Motor vibration blurs a drone's picture, so this piece sits between the camera and the metal plate on its left, and its grip also keeps the tilt that the pilot sets by hand. The plate is 4 mm thick with its inner face 10.75 mm from the centre line; the camera is 19 or 20 mm wide with M2 side screws. From the plate's front foot screw at its lower edge, y aft and z up, the plate has a five-sided window with corners at (−4.1, 14), (0.5, 8.2), (4.4, 11), (4, 16.2) and (2.5, 17.7), rounded to 1.1 mm. It also has ovals of 7 x 4.8 mm at (9.7, 17.2), slanted −20°, and 4.6 x 2.3 mm at (4.5, 4.4), slanted −25°. The camera screws pass at (1.6, 15.1) or (1.9, 12.2). One goes in each of 1,000 kits a year.

Damping and friction both point to silicone, compression moulded in one piece. The pad is 0.9 mm thick. With a matching one opposite, the gap is 2 x (10.75 − 0.9) = 19.7 mm. A 20 mm camera squeezes each pad by 0.15 mm, about a sixth, and the side screws draw the pads in on a 19 mm one.

Three studs hold the pad in the plate without glue. Each is 0.2 mm oversize all round, with a 0.5 mm bevel to start it. The large oval stud is hollow to a depth of 3 mm, so it can give inward as it is pressed in.

Both camera holes run through the five-sided stud. At 1.8 mm they grip an M2 screw and keep it off the metal. The pad's inner edge is rounded to 0.5 mm, and its face carries a shallow groove.

The model, in CadQuery:

```python
"""Left damper. The pad lies on the camera plate's inner face, x = 0, and its studs fill the plate's windows.
y = 0 is 51.5 mm aft of the plate's front foot screw; z = 0 is the plate's lower edge."""

import cadquery as cq

POST_X = 12.75
CHEEK_T = 4
CHEEK_WINDOW_R = 1.1
SCREW_STUD = [(-55.6, 14), (-51, 8.2), (-47.1, 11), (-47.5, 16.2), (-49, 17.7)]
OVAL_STUD = ((-41.8, 17.2), 7, 4.8, -20)  # centre, length, width, slant
LOW_STUD = ((-47, 4.4), 4.6, 2.3, -25)
OVAL_HOLLOW, OVAL_HOLLOW_DEPTH = (3.8, 2), 3
STUD_H, LOW_STUD_H, STUD_SQUEEZE, STUD_LEAD_IN = 4, 3.6, 0.2, 0.5  # squeeze a side
CAMERA_GAP = 19.7  # micro camera standard: one of 20 mm squeezes the pads by a sixth; the screws of one of 19 mm draw them in
DAMPER_T = POST_X - CHEEK_T / 2 - CAMERA_GAP / 2
DAMPER = [(-58.2, 13.6), (-49.8, 1.8), (-43.6, 1.8), (-41.7, 9.5), (-35.4, 18.5), (-38.7, 22.5), (-44.7, 22.3), (-50.7, 19.7)]
DAMPER_R, DAMPER_EDGE = 2.5, 0.5
CAMERA_HOLES, CAMERA_HOLE_D = [(-49.9, 15.1), (-49.6, 12.2)], 1.8  # for M2 side screws; on the lower one a 20 mm camera tilts 0 to 35 degrees
DAMPER_GROOVE, DAMPER_GROOVE_DEPTH = ((-53, 12.6), 5.5, 1.3, -55), 0.3


def oval(centre, length, width, slant, grow=0, x=0):
    return (
        cq.Workplane("YZ", origin=(x, 0, 0))
        .center(*centre)
        .slot2D(length + 2 * grow, width + 2 * grow, slant)
    )


damper = (
    cq.Workplane("YZ")
    .polyline(DAMPER)
    .close()
    .extrude(-DAMPER_T)
    .edges("|X")
    .fillet(DAMPER_R)
    .faces("<X")
    .edges()
    .fillet(DAMPER_EDGE)
)

screw_stud = (
    cq.Workplane("YZ")
    .polyline(SCREW_STUD)
    .close()
    .offset2D(STUD_SQUEEZE, "intersection")
    .extrude(STUD_H)
    .edges("|X")
    .fillet(CHEEK_WINDOW_R + STUD_SQUEEZE)
)
oval_stud = oval(*OVAL_STUD, grow=STUD_SQUEEZE).extrude(STUD_H)
low_stud = oval(*LOW_STUD, grow=STUD_SQUEEZE).extrude(LOW_STUD_H)
for stud in (screw_stud, oval_stud, low_stud):
    damper = damper.union(stud.faces(">X").edges().chamfer(STUD_LEAD_IN))

hollow = oval(OVAL_STUD[0], *OVAL_HOLLOW, OVAL_STUD[3], x=STUD_H).extrude(-OVAL_HOLLOW_DEPTH)
groove = oval(*DAMPER_GROOVE, x=-DAMPER_T).extrude(DAMPER_GROOVE_DEPTH)
camera_holes = (
    cq.Workplane("YZ")
    .pushPoints(CAMERA_HOLES)
    .circle(CAMERA_HOLE_D / 2)
    .extrude(STUD_H + 1, both=True)
)

result = damper.cut(hollow).cut(groove).cut(camera_holes)
```
